Where a pump pipe enters a hot wash tank through its floor, something must seal the joint and keep the pipe from working the thin floor. The pipe is stainless, 48.3 mm outside with a 3 mm wall, and stands upright through a 48.7 mm hole in a 2 mm stainless floor. The joint is made from underneath, where the nearest frame member stands 50 mm from the pipe's axis. It sees 0.66 m of water at up to 65 °C and the pump's vibration, and each year takes 18 of them.

Welding a 3 mm pipe straight to a 2 mm floor would put all the pump's shaking into one thin ring of sheet. A flat washer spreads it: 90 mm across and 4 mm thick, welded to the pipe at its bore and to the floor at its rim. The weld to the floor then lies on a circle of 90 mm instead of 48.

I cut it by laser from stainless steel 304, the same metal as pipe and tank, and passivate it after welding. The bore is 48.5 mm, so it slides over the pipe with 0.2 mm to spare and still leaves a tight root for the weld. At a radius of 45 mm it clears the nearest frame member by 5 mm. That is room for the collar but not for a welding torch, as the member reaches 100 mm down from the floor: with the tank on its frame, the rim can't be welded all round and the joint would leak. So I have the collar welded to the floor before the tank goes on the frame, centred on the hole with a short piece of the pipe. The bead round its rim, 2 mm wide, still passes the member by 3 mm as the tank is lowered. The pipe is then pushed up through it and welded at the bore from underneath, where 26 mm is left between pipe and member.

The part in OpenSCAD (millimetres):

```openscad
// Pipe collar. Its rim is welded to the tank's floor before the tank goes on the frame, its bore to the pipe afterwards.

$fn = 96;

PIPE_D = 48.3;
COLLAR_D = 90;
THICKNESS = 4;
CLEARANCE = 0.2;  // on the bore's diameter
eps = 0.01;

difference() {
    cylinder(d = COLLAR_D, h = THICKNESS);
    translate([0, 0, -eps])
        cylinder(d = PIPE_D + CLEARANCE, h = THICKNESS + 2 * eps);
}
```
